Between a service robot's fixed skirt and its turning torso there is a gap at the waist. This part is the front half of the cover that fills it. It turns with the torso, ±90° at 60°/s.

Take the top of the torso's waist plate as z = 0, with the turning axis in the middle and the front toward −y.

- The waist plate is Ø146 and 8 thick, with M4 threads at (±42, −48). Screw heads stand on it out to a radius of 48.3.
- A chest rib is clamped on top of this part by the same two M4 screws.
- The fixed collar below has a bore of Ø170, from z = −71 to −68.
- The chest shell's inside is 119 to each side and 91 to the front. Its open lower edge should be shut against lint and curious fingers.

A rear half meets it at y = 0. Once the torso's shells and the collar, which is in halves too, have been taken away, both must come off sideways with the torso's frame in place. It is in full view, must be white, and carries nothing but the rib's clamping. 100 a year.

It is a visible, double-curved skin with a flange, needed a hundred times a year. I print it in tough resin, smooth it and paint it white.

The wall is 2.5 thick and gently barrelled: its outer radius is 78 at the foot, 83 in the middle and 79 at the top. It ends at z = −76, 5 below the collar's underside, so only a look down steeper than 45° passes its edge. At the collar about 5 mm stay free all round, enough for a painted print that turns.

On top a 3 mm flange lies on the waist plate. Its outline follows the chest shell's inside 1 mm short of it, and a 2 mm strip of soft white foam on its edge, squeezed to half, shuts the shell's lower edge. Half an ellipse of 117 by 83 would be simpler, but it would leave 8 mm open in the middle of the front, where the rib above covers them, and up to 10 beside the rib, enough for lint and a slim finger. The opening has a radius of 51 and clears the screw heads. Two Ø4.5 holes let the M4 screws clamp flange and rib together.

The parting face stops 0.125 short of y = 0, so two painted halves still close.

The part in FreeCAD (millimetres):

```python
"""Front waist drum. Here z is the height over the floor: the top of the waist plate, the brief's z = 0, lies at z = 998."""

import math
import FreeCAD as App
import Part
from FreeCAD import Vector

WAIST_Z = 900  # output face of the waist module
SEAM = 0.5
COLLAR_TOP, DRUM_R = 930, 83
TORSO_WALL = 2.2
TORSO_DRAFT = 3
HEM_GAP = 1  # from the flange's edge to the shell's inside; a 2 mm soft foam strip on the edge closes it
TORSO = [(998, 122, 93.004, 2.4), (1001, 122, 93.074, 2.4)]  # height, half width, front and squareness at the flange's two faces
CREASE = ((950, 66), (1150, 68))  # height, and how far out the flank begins
FLANK, FLANK_BLEND = 6, 16  # how far the flank lies back, and over what width
SCREW_CLEAR = 4.5
HUB_LONG, HUB_FLANGE = 90, 100
WAIST_PLATE = 8
SPINE_LOW = WAIST_Z + HUB_LONG + WAIST_PLATE
DRUM_HOLES = [(x, -48) for x in (-42, 42)]


def spline(points, first, last):
    """A cubic spline through points at the parameters 0, 1, 2..., with the given derivatives at its ends."""
    n = len(points) - 1
    ratio, part = [0], [first]
    for k in range(1, n):
        w = 1 / (4 - ratio[-1])
        part.append(((points[k + 1] - points[k - 1]) * 3 - part[-1]) * w)
        ratio.append(w)
    slopes = [last] * (n + 1)
    for k in range(n - 1, -1, -1):
        slopes[k] = part[k] - slopes[k + 1] * ratio[k]
    poles = [points[0], points[0] + first * (1 / 3)]
    for k in range(1, n):
        poles.append(points[k] * 2 - points[k + 1] + (slopes[k] * 2 + slopes[k + 1]) * (1 / 3))
    poles += [points[n] - last * (1 / 3), points[n]]
    curve = Part.BSplineCurve()
    curve.buildFromPolesMultsKnots(poles, [4] + [1] * (n - 1) + [4], [float(k) for k in range(n + 1)], False, 3)
    return curve.toShape()


def half_outline(z, half, mid, deep, n, draft, count, dent):
    """Half of a section at z, from +x over to -x: 'deep' from y = mid, n 2 an ellipse and 4 nearly square, leaning in by the draft."""
    lean = min(math.tan(math.radians(draft)) * abs(deep), 0.6 * half)
    fine = []
    for k in range(401):
        t = k * math.pi / 400
        rise = abs(math.sin(t)) ** (2 / n) if 0 < k < 400 else 0
        x = (half - lean * rise) * math.copysign(abs(math.cos(t)) ** (2 / n), math.cos(t))
        fine.append(Vector(x, mid + deep * rise, z))
    run = [0]
    for a, b in zip(fine, fine[1:]):
        run.append(run[-1] + (b - a).Length)
    points, i = [fine[0]], 0
    for k in range(1, count):
        s = run[-1] * k / count
        while run[i + 1] <= s:
            i += 1
        points.append(dent(fine[i] + (fine[i + 1] - fine[i]) * ((s - run[i]) / (run[i + 1] - run[i]))))
    points.append(fine[-1])
    ways = [Vector(-lean, way * deep, 0).normalize() * (run[-1] / count) for way in (1, -1)]
    return spline(points, ways[0], ways[1])


def blend(t):
    """Rises smoothly from 0 to 1 while t does."""
    t = min(max(t, 0), 1)
    return t * t * (3 - 2 * t)


def flank(p, wall):
    """Sets the front's flanks back, outside the crease that runs down the belly; the inside follows at the same wall."""
    if p.y >= 0:
        return p
    (z0, x0), (z1, x1) = CREASE
    slope = (x1 - x0) / (z1 - z0)
    crease = x0 + slope * (p.z - z0)
    t = min(max((abs(p.x) - crease) / math.hypot(1, slope) / FLANK_BLEND + 0.5, 0), 1)
    back = FLANK * blend(t) + 0.7 * wall * t * (1 - t) / (1 + slope ** 2)
    return Vector(p.x, p.y + back * min(-p.y / 60, 1), p.z)


def make_flange(wall):
    """The flange's plate; it follows the shell's inside."""
    wires = []
    for z, half, front, n in TORSO:
        half, y = half - wall, 0.2
        curve = half_outline(z, half, y, wall - front - y, n, TORSO_DRAFT, 32, lambda p: flank(p, wall))
        line = Part.LineSegment(Vector(-half, y, z), Vector(half, y, z)).toShape()
        wires.append(Part.Wire([curve, line]))
    return Part.makeLoft(wires, True, True)


def make_waist_drum():
    """Front half of the round waist between skirt and torso; its flange shuts the hem."""
    low, top = COLLAR_TOP - 8, SPINE_LOW

    flange = make_flange(TORSO_WALL + HEM_GAP)
    flange = flange.cut(Part.makeCylinder(HUB_FLANGE / 2 + 1, 5, Vector(0, 0, top - 1)))

    a, b = Vector(DRUM_R - 5, 0, low), Vector(DRUM_R - 4, 0, top)
    c, d = Vector(DRUM_R - 6.5, 0, top), Vector(DRUM_R - 7.5, 0, low)
    profile = Part.Wire([
        Part.Arc(a, Vector(DRUM_R, 0, low + 38), b).toShape(),
        Part.LineSegment(b, c).toShape(),
        Part.Arc(c, Vector(DRUM_R - 2.5, 0, low + 38), d).toShape(),
        Part.LineSegment(d, a).toShape(),
    ])
    drum = Part.Face(profile).revolve(Vector(0, 0, 0), Vector(0, 0, 1), 360)

    drum = drum.fuse(flange).removeSplitter()
    for x, y in DRUM_HOLES:
        drum = drum.cut(Part.makeCylinder(SCREW_CLEAR / 2, 5, Vector(x, y, top - 1)))
    drum = drum.cut(Part.makeBox(300, 151, top + 20 - low + 10, Vector(-150, -SEAM / 4, low - 10)))
    return drum.removeSplitter()


result = make_waist_drum()
Part.show(result)
```
